Where two links of a robot arm join, twelve countersunk M4 screws sit in a ring round the joint. They need a cover that keeps oil mist and grinding dust out of the heads, comes off without tools for service, and goes back on.

The seat is a cylinder 112 mm across. On one side it ends at a shoulder, 116 mm across at two of the joints and 114 mm at the other three; 13.2 mm from that shoulder the next housing begins, 116 mm across. At some of these joints that housing turns slowly, so the cover must not rub on it. The screws lie in the middle of the seat. The cover may stand up to 2 mm proud of the shoulder.

Five per arm, 125 a year. People work beside the arm, so no hard edges.

An elastic band needs no fastening and no gap in its circumference, so I use a plain ring of NBR, which stands up to oil. It is cut from extruded hose; a mould for 125 simple rings a year would buy nothing.

The free bore is 109.5 mm. Stretched over the 112 mm seat it grows by 2.3 %, enough to grip, and a thumb can still roll it off. The width is 13 mm: it lies against the shoulder, covers the screws and leaves 0.2 mm to the housing that turns.

The wall is 2.75 mm, for a free outside diameter of 115 mm. On its seat the ring measures about 117.4 mm, so it stands roughly 0.7 mm proud of the 116 mm shoulders, as a soft edge, and 1.7 mm proud of the 114 mm ones. A 3.25 mm wall would stand 2.2 mm proud of those, 0.2 mm more than allowed.

The part in build123d (millimetres):

```python
"""Large flat ring."""

from dataclasses import dataclass
from functools import cache
from build123d import *

KEY_DROP = 3.5


@dataclass(frozen=True)
class Seat:
    """A connection: the spigot of one link in the lip of the next, a key pin that clocks it, radial screws, and a flat ring over them."""
    name: str
    width: float
    outer: float
    lip: float
    ring: float  # the flat ring's bore before it is stretched over the lip
    wall: float  # the flat ring's, thin enough to stand less than 2 proud of the lowest shoulder
    spigot: float
    screw: int
    length: int
    count: int
    key: tuple

    key_out = property(lambda seat: 0.6 * seat.key[0])
    key_z = property(lambda seat: seat.width / 2 - KEY_DROP)
    keyway_z = property(lambda seat: seat.key_z - seat.key[0] / 2 - 0.5)


LARGE_SEAT = Seat("Large", width=13, outer=58, lip=56, ring=54.75, wall=2.75, spigot=50, screw=4, length=12, count=12, key=(3, 8))


@cache
def make_flat_ring(seat):
    with BuildPart() as ring:
        with BuildSketch():
            Circle(seat.ring + seat.wall)
            Circle(seat.ring, mode=Mode.SUBTRACT)
        extrude(amount=seat.width / 2, both=True)
    return ring.part


result = make_flat_ring(LARGE_SEAT)
```
